- Top of a square box that grips a telescope tube and tilts with it.
- It fits between two upright sides, 18 mm thick and 266.7 mm apart; each is 266.7 mm long along the tube.
- Each side has three 6.1 mm holes, 12.5 mm deep, for 6 × 30 mm beech dowels. Measured along the tube from the box's middle they lie at −100, 0 and 100 mm, level with the middle of this board's thickness.
- The tube, 264 mm outside and made of paper, is pressed up against the underside by a clamp in the opposite lower corner. It must be able to slide there when the clamp is eased.
- Outdoor use at night, with dew. We need 50 a year.

The tube bears on this board along a line, so the underside has to be flat and free of screw heads. Dowels and glue in the two side edges keep every fastener out of the way.

I make it from 18 mm plywood, 266.7 mm square: the width sets the box's opening, and the length matches the sides. The router cuts the outline in one clamping, which keeps the edges square to each other and so keeps the box square.

Each of those two side edges has three 6.1 mm holes, drilled in a jig, 9 mm from either face. A dowel has 12 mm in the side and 18 mm here. The holes are 19.5 mm deep, which leaves 1.5 mm for glue. Varnish keeps out the dew, but the glue edges and dowel holes are masked.

The part in CadQuery (millimetres):

```python
"""Box board. Top of the box."""

import cadquery as cq

INCH = 25.4
PLY = 18  # plywood sold as 3/4 in
DOWEL_L = 30
DOWEL_HOLE = 6.1
DOWEL_IN_FACE = 12
DOWEL_EDGE_DEPTH = DOWEL_L - DOWEL_IN_FACE + 1.5
OPENING = BOX_L = 10.5 * INCH
BOX_DOWELS = (-100, 0, 100)  # along each corner

board = cq.Workplane("XY").box(BOX_L, OPENING, PLY, centered=(True, True, False))

for side in ("<Y", ">Y"):
    board = (
        board.faces(side)
        .workplane(centerOption="CenterOfMass")
        .pushPoints([(x, 0) for x in BOX_DOWELS])
        .hole(DOWEL_HOLE, DOWEL_EDGE_DEPTH)
    )

result = board
```
